- Left side of the rim on top of a battery module, 350 mm long. It bears the next unit, a handle and a lid.
- Datum: the rim's bearing face and the module's outer left face; y to the rear from the middle.
- Below: the module's 1.2 mm side wall, flush with the outer face.
- Above: the next unit's foot, 7 mm wide from the outer face, brings up to 660 N. Its floor is 28 mm up.
- That unit's rubber seal needs a smooth land 24 mm up, touching 11.3 mm in.
- Front and rear rims meet it at the corners, level on top.
- Handle: two M5 studs at y −20 and 82, 13.5 up, with self-sealing nuts outside the neck; 200 N upward in all, 28 mm in.
- Lid: a flange against the rim's inner face, 16.5 mm in; M4 screws with a sealing thread coat, from inside at y −40, 98 and 145, 13.5 up.
- Hosed water; 70,000 a year.

One profile does three jobs, stamped from 1.5 mm DC01 and powder coated after welding. A shoulder lies on the side wall, so the next unit's weight passes straight down into it. A neck rises 24 mm, which puts the seal well above water lying on the shoulder. A lip turned outward gives the seal a flat land 4 mm wide.

The lip ends 9.5 mm from the outer face. The foot of the next unit, 7 mm wide, passes it with 2.5 mm to spare.

Shoulder and lip are mitred at 45°, so the rim runs on round the corners.

The handle's studs go through two 5.5 mm holes in the neck. Spread over its 350 mm, the shoulder sees 200 × 27 / (350 × 1.5² / 6) = 41 MPa. The lid's screws need thread that can't come loose inside, so three collars are drawn outward from the neck. They give 2.8 mm of M4, four turns, where the bare sheet has two.

The part in build123d (millimetres):

```python
"""Left rim end. Its x runs to the front, against the brief's y; its y runs inward from the outer face, and z up."""

from build123d import *

DEPTH = 350
CORNER = 6
RIM_T = 1.5
CLEAR = {2.5: 2.9, 3: 3.4, 3.5: 4, 4: 4.5, 5: 5.5, 6: 6.6, 8: 9, 10: 11}  # clearance holes
COLLAR_H = {1: 1.1, 1.2: 1.3, 1.5: 1.3, 2: 1.3}  # tapped collar, by thickness of sheet: with it M4 has three turns or more
SIDES = (-1, 1)
NECK_IN, LIP_IN, RIM_H = 15, 9.5, 24
NECK_SCREW_H = 13.5  # above the shoulder
LID_SCREW_Y = (-40, 98, 145)
HANDLE_SPAN = 102
HANDLE_Y = 31
DOWN = (Align.CENTER, Align.CENTER, Align.MAX)


def strip(points, t, r=None):
    """Section of a sheet t thick, bent along its middle line with the inside radius r (one thickness if left out)."""
    with BuildSketch() as section:
        with BuildLine() as middle:
            FilletPolyline(*points, radius=(r or t) + t / 2)
        trace(middle.line, line_width=t)
    return section.sketch


def folded(points, t, plane, start, end, r=None):
    """That section on a plane, from start to end along the plane's normal."""
    with BuildPart() as sheet:
        with BuildSketch(plane.offset(start)):
            add(strip(points, t, r))
        extrude(amount=end - start, dir=plane.z_dir)
    return sheet.part


def tapped(sheet, places, d, t):
    """The sheet with an extruded, tapped collar at each place; a place's z points to the screw's head."""
    with BuildPart() as part:
        add(sheet)
        with Locations(*places):
            Cylinder((d + t) / 2, t + COLLAR_H[t], align=DOWN)
            Cylinder(d / 2, t + COLLAR_H[t], align=DOWN, mode=Mode.SUBTRACT)
    return part.part


def facing(origin, normal):
    """A place whose z points along normal."""
    return Plane(origin, x_dir=(0, 1, 0) if normal[0] else (1, 0, 0), z_dir=normal).location


def rim_rail(length, web_end, t=RIM_T):
    """Shoulder, neck and lip along x, mitred; the shoulder's outer top edge lies on the x axis."""
    neck, tangent = NECK_IN + RIM_T - t / 2, NECK_IN - RIM_T
    half = [(length / 2, 0), (length / 2 - tangent, tangent), (length / 2 - web_end, tangent), (length / 2 - web_end, NECK_IN + RIM_T)]
    half = list(dict.fromkeys(half))
    with BuildPart() as rail:
        add(folded([(0, -t / 2), (neck, -t / 2), (neck, RIM_H - t / 2), (LIP_IN, RIM_H - t / 2)], t, Plane.YZ, -length / 2, length / 2))
        with BuildSketch():
            Polygon(*half, *[(-x, y) for x, y in half[::-1]], align=None)
            RectangleRounded(length, 4 * NECK_IN, CORNER, align=(Align.CENTER, Align.MIN), mode=Mode.INTERSECT)
        extrude(amount=2 * RIM_H, both=True, mode=Mode.INTERSECT)
    return rail.part


def make_base_rim_end():
    return rim_rail(DEPTH, NECK_IN + RIM_T)


side = -1

with BuildPart() as rail:
    add(make_base_rim_end())
    with Locations(*[facing((side * (HANDLE_Y + s * HANDLE_SPAN / 2), NECK_IN, NECK_SCREW_H), (0, 1, 0)) for s in SIDES]):
        Hole(CLEAR[5] / 2)

result = tapped(rail.part, [facing((side * y, NECK_IN + RIM_T, NECK_SCREW_H), (0, 1, 0)) for y in LID_SCREW_Y], 4, RIM_T)
```
